In a motorised bed deck, this piece lies across a hinged section close to its hinge, and passes the actuator's push into the section's two edge rails. The rails are 50 mm high, with inner sides 605 mm from the bed's middle, and the piece must stay within their height. One design serves four places in each bed, 80,000 a year. At the worst of them, hinge plates are welded on at 497.5 mm each side of the middle, and a pair of crank plates centred at 150 mm brings 4.8 kN of horizontal thrust and 785 Nm of twist. A 15 mm plywood panel lies on top, held by M6 button-head screws (heads 10.5 mm across) put in from below at 250 and 570 mm each side of the middle.

Twist calls for a closed section and sideways thrust for a wide one, so this is a rectangular tube of 60 x 30 x 2.5 mm in S355 steel, laid flat and sawn to 1,210 mm.

Between the hinges the thrust gives 4.8 kN x 347.5 x 647.5 / 995 = 1.09 kNm, or about 180 MPa. If all the twist went to one end, the shear would be 785 Nm / (2 x 1,581 mm² x 2.5 mm) = 99 MPa.

Each panel screw clamps only the upper wall, through a 6.6 mm hole. Its head and the key pass through a 12 mm hole in the lower wall. A screw through both walls would squeeze the tube and have to be longer. The holes lie on the centre line, where the sideways bending stress is nil. The flat underside takes the welded plates.

The part in FreeCAD (millimetres):

```python
"""Torque tube."""

import FreeCAD as App
import Part
from FreeCAD import Vector

MEMBER = (60, 30, 2.5)
EDGE = (30, 50, 2)
EDGE_X = 620
TUBE_HALF = EDGE_X - EDGE[0] / 2
BOLT_X = (-570, -250, 250, 570)
BOLT_HOLE = 6.6
KEY_HOLE = 12


def rounded_bar(w, h, radius, start, end):
    """Along x, with its long edges rounded."""
    bar = Part.makeBox(end - start, w, h, Vector(start, -w / 2, -h / 2))
    long_edges = [e for e in bar.Edges if abs(e.tangentAt(e.FirstParameter).x) > 0.9]
    return bar.makeFillet(radius, long_edges)


def box_tube(section, start, end):
    """Along x."""
    w, h, wall = section
    outer = rounded_bar(w, h, 2 * wall, start, end)
    inner = rounded_bar(w - 2 * wall, h - 2 * wall, wall, start, end)
    return outer.cut(inner)


section = MEMBER
half = TUBE_HALF

holes = []
for x in BOLT_X:
    bottom = Vector(x, 0, -section[1])
    holes.append(Part.makeCylinder(BOLT_HOLE / 2, 2 * section[1], bottom))
    holes.append(Part.makeCylinder(KEY_HOLE / 2, section[1], bottom))

result = box_tube(section, -half, half).cut(holes)
Part.show(result)
```
